- Small drive gear on the shaft of a geared stepper motor. It turns a fine screw through a larger gear. Four per machine, 6,000 a year.
- Ratio 2:1 into a 36-tooth wheel, module 0.5, 20° pressure angle, shafts 13.5 mm apart.
- Datum: the outer face of the wall that the motor is screwed to, heights outward.
- Shaft: 2.98 across, ending at 8, with a flat 1 mm from its axis along this whole length.
- Two motor screws, 4.5 either side of the shaft, have heads 3 across that stand up to 1.6.
- The wheel's teeth are 3 wide and lie between 5 and 8 at one end of its stroke. In use the wheel shifts along its axis by up to 0.6.
- Torque up to 20 N mm, slow, in both directions. Play between the teeth should be small. Greased once for life.

Half of 36 teeth gives 18, and module 0.5 makes the pinion 10 mm over its tips. It is turned from free-cutting brass C360 and the teeth are hobbed. Teeth thinned by a few hundredths keep the play small.

The teeth are 3 mm wide, between heights 5 and 8, level with the shaft's end. When the wheel shifts by 0.6 mm, 2.4 mm stay in mesh. The tooth force is 20 / 4.5 = 4.4 N, which bends a tooth with 4.4 / (2.4 x 0.5 x 0.31) = 12 MPa. Brass is ample.

A 7 mm hub takes an M1.6 set screw at height 3.4, which bears on the shaft's flat and carries torque both ways. The hub starts at 1.8, because its edge overhangs the motor screws' heads, which reach 1.6. Its 2 mm wall gives the set screw its thread.

The model, in build123d:

```python
"""Pinion."""

from functools import cache
from math import acos, cos, degrees, radians, tan
from build123d import *

SIDES = (1, -1)  # the two flanks of a tooth
MODULE = 0.5
PINION_TEETH = 18
HUB_SCREW = 3.4
HUB_D = 7.0
GEAR_FACE = (5.0, 8.0)
GEAR_BACKLASH = 0.03
CUT = Mode.SUBTRACT
APART = Mode.PRIVATE
RIGHT = (1, 0, 0)
FRONT = (0, 1, 0)
UP = (0, 0, 1)
AXES = {"x": (FRONT, UP, RIGHT), "y": (RIGHT, UP, FRONT), "z": (RIGHT, FRONT, UP)}


def rounds(axis, centres, d, start, end, mode=Mode.ADD, draft=0, end_d=None):
    """Round bosses or holes along an axis: d at start, narrowing by draft, or to end_d."""
    u, v, way = map(Vector, AXES[axis])
    length = abs(end - start)
    end_d = d - 2 * length * tan(radians(draft)) if end_d is None else end_d
    planes = [Plane(u * a + v * b + way * start, x_dir=u, z_dir=way * (1 if end > start else -1)) for a, b in centres]
    add([Solid.make_cylinder(d / 2, length, p) if end_d == d else Solid.make_cone(d / 2, end_d / 2, length, p) for p in planes], mode=mode)


def turned(*steps, mode=Mode.ADD):
    """Diameters (d, from, to) about z."""
    for d, start, end in steps:
        rounds("z", [(0, 0)], d, start, end, mode)


def gear_face(teeth):
    """Involute teeth of 20 degrees, the first on +x."""
    pitch = MODULE * teeth / 2
    base, root, tip = pitch * cos(radians(20)), pitch - 1.25 * MODULE, pitch + MODULE

    def involute(radius):
        angle = acos(min(base / radius, 1))
        return degrees(tan(angle) - angle)

    def point(radius, tooth, side):
        half = 90 / teeth - degrees(GEAR_BACKLASH / 2 / pitch) + involute(pitch) - involute(radius)
        return Vector(radius, 0).rotate(Axis.Z, 360 * tooth / teeth + side * half)

    start = max(base, root)
    with BuildSketch(mode=APART) as sketch:
        with BuildLine(mode=APART) as tooth:
            for s in SIDES:
                ThreePointArc(*(point(r, 0, s) for r in (start, pitch, tip)))
                if start > root:
                    Line(point(root, 0, s), point(start, 0, s))
            Line(point(tip, 0, -1), point(tip, 0, 1))
            Line(point(root, 0, 1), point(root, 1, -1))
        make_face([edge.rotate(Axis.Z, 360 * k / teeth) for k in range(teeth) for edge in tooth.edges()])
    return sketch.face()


def gear(teeth, nose):
    """A spur gear whose hub takes a set screw. Only the larger wheel has a nose; the pinion has none."""
    with BuildPart() as p:
        extrude(Pos(0, 0, GEAR_FACE[0]) * gear_face(teeth), GEAR_FACE[1] - GEAR_FACE[0], dir=UP)
        turned((HUB_D, 1.8, GEAR_FACE[0]))
        if nose:
            turned((4.3, 0, 1.8))
        turned((3, 0, GEAR_FACE[1]), mode=CUT)
        rounds("x", [(0, HUB_SCREW)], 1.6, 0, 4, CUT)
    return p.part


@cache
def make_pinion():
    return gear(PINION_TEETH, nose=False)


result = make_pinion()
```
